One side of a camera robot's tilting head: it carries one end of the cradle's shaft and the motor that turns it. Indoors, one a year.

Datum: tilt axis, y rearward, z up.
- Base: top at z −64, with M4 screws from below at y ±7 and 3 mm locating pins at y ±15, all on the part's mid-plane.
- Shaft: 8 mm, in a bearing 8 x 16 x 5 put in from outside.
- Gearmotor on the inner side, centred at y 35.4, z 72.6: pilot 22 mm across and 2 high, M3 threads on a 28 mm circle. It weighs 0.6 kg.
- A belt runs outside, its middle 16 mm from the gearhead's face. It pulls with up to 130 N, and its 80.8 mm centres must adjust by 0.8 mm each way.
- Only 10 mm lie between gearhead face and pulleys. The cradle sweeps to 21 mm ahead of the axis near the base.

Ten millimetres between gearhead and pulleys allow a plate of 8. An M4 thread in its lower edge then keeps 2 mm of metal on each side, and a 5 mm bearing seat leaves a 3 mm lip behind the ring.

I mill it from 6061 plate. The seat is bored to 15.995 mm, a light press on the 16 mm bearing, with a 13 mm hole through the lip. Two pin holes locate the foot, so the shaft returns to its line after service.

For belt tension, the four screw holes are slots with 2 mm of travel, ±1 mm, along the line from shaft to motor, which leans 26°. The gearhead's pilot slides in a pocket 2.5 mm deep on the inner face.

The foot ends 20 mm ahead of the axis, 1 mm clear of the cradle. Between shaft and motor the plate is about 45 mm wide. The belt, 12 mm off its mid-plane, bends it with 130 x 12/480 = 3 MPa, so strength is ample. Over the 81 mm from shaft to motor that tips the motor by 1560 x 81/(69 000 x 1920) = 0.001 rad, under 0.1°, so stiffness is ample too.

The model, in CadQuery:

```python
"""Motor cheek."""

import math
import cadquery as cq

PITCH = {2: 0.4, 3: 0.5, 4: 0.7, 5: 0.8, 6: 1.0, 8: 1.25, 10: 1.5}
CLEAR = {2: 2.4, 3: 3.4, 4: 4.5, 5: 5.5, 6: 6.6, 8: 9.0}
lead_in = 0.4


def sin(degrees):
    return math.sin(math.radians(degrees))


def cos(degrees):
    return math.cos(math.radians(degrees))


bearing_w = 7
bearing_spacer_l = 12
pair_l = 2 * bearing_w + bearing_spacer_l
slip = 0.02
plate_t = 8
pan_deck_top = -109
neck_lip = 3
neck_top = pan_deck_top + pair_l + neck_lip
turntable_t = 6
turntable_z = neck_top + 2
yoke_z = turntable_z + turntable_t
yoke_top = yoke_z + plate_t
yoke_half_l = 20
stepper_pilot = 22
cheek_screw_ys = (-7, 7)
cheek_pin_ys = (-15, 15)
locating_d = 3
tilt_centres = 80.8
tilt_lean = 26
tilt_motor = (tilt_centres * sin(tilt_lean), tilt_centres * cos(tilt_lean))
tilt_setting, pilot_pocket = 2, 2.5
tilt_seat_d, tilt_bearing_w = 15.995, 5


def outline(points, thickness):
    """A plate on YZ from a polygon of (a, b) or (a, b, corner radius)."""
    plate = cq.Workplane("YZ").polyline([p[:2] for p in points]).close().extrude(thickness)
    for p in points:
        if len(p) > 2:
            corner = cq.selectors.NearestToPointSelector((thickness / 2, p[0], p[1]))
            plate = plate.edges(corner).fillet(p[2])
    return plate


def tapped(body, plane, spots, d, depth):
    """A blind thread, and the tap drill's three pitches beyond it."""
    body = body.copyWorkplane(cq.Workplane(plane)).pushPoints(spots).hole(d, depth)
    return (
        body.copyWorkplane(cq.Workplane(plane))
        .pushPoints(spots)
        .hole(d - PITCH[d], depth + 3 * PITCH[d])
    )


def cheek_bearing(body, face):
    """The seat of a 688 bearing in the outer face, and the threads and pin holes in the foot."""
    body = (
        body.copyWorkplane(cq.Workplane("YZ", origin=(face, 0, 0)))
        .pushPoints([(0, 0)])
        .cboreHole(13, tilt_seat_d, tilt_bearing_w)
    )
    body = body.edges(cq.selectors.NearestToPointSelector((face, 0, 0))).chamfer(lead_in)
    foot = cq.Plane(origin=(face / 2, 0, yoke_top), xDir=(0, 1, 0), normal=(0, 0, -1))
    body = tapped(body, foot, [(y, 0) for y in cheek_screw_ys], 4, 10)
    return (
        body.copyWorkplane(cq.Workplane(foot))
        .pushPoints([(y, 0) for y in cheek_pin_ys])
        .hole(locating_d + slip, plate_t)
    )


y, z = tilt_motor
side = [(-yoke_half_l, yoke_top), (yoke_half_l, yoke_top), (yoke_half_l + 8, -10, 30), (y + 22, z - 34, 20), (y + 22, z + 23, 4),
        (y - 24, z + 23, 4), (y - 24, z - 22, 12), (-yoke_half_l, 14, 20)]
cheek = outline(side, plate_t)

motor = cq.Workplane("YZ", origin=(0, y, z))
slot_angle = 90 - tilt_lean
cheek = cheek.cut(motor.slot2D(18 + tilt_setting, 18, slot_angle).extrude(plate_t))
cheek = cheek.cut(
    cq.Workplane("YZ", origin=(0, y, z))
    .polarArray(14, 45 - tilt_lean, 360, 4, rotate=False)
    .slot2D(CLEAR[3] + tilt_setting, CLEAR[3], slot_angle)  # for tensioning the belt
    .extrude(plate_t)
)
cheek = cheek.cut(
    cq.Workplane("YZ", origin=(0, y, z))
    .slot2D(stepper_pilot + 0.4 + tilt_setting, stepper_pilot + 0.4, slot_angle)  # for the gearhead's pilot
    .extrude(pilot_pocket)
)
cheek = cheek_bearing(cheek, plate_t)

result = cheek
```
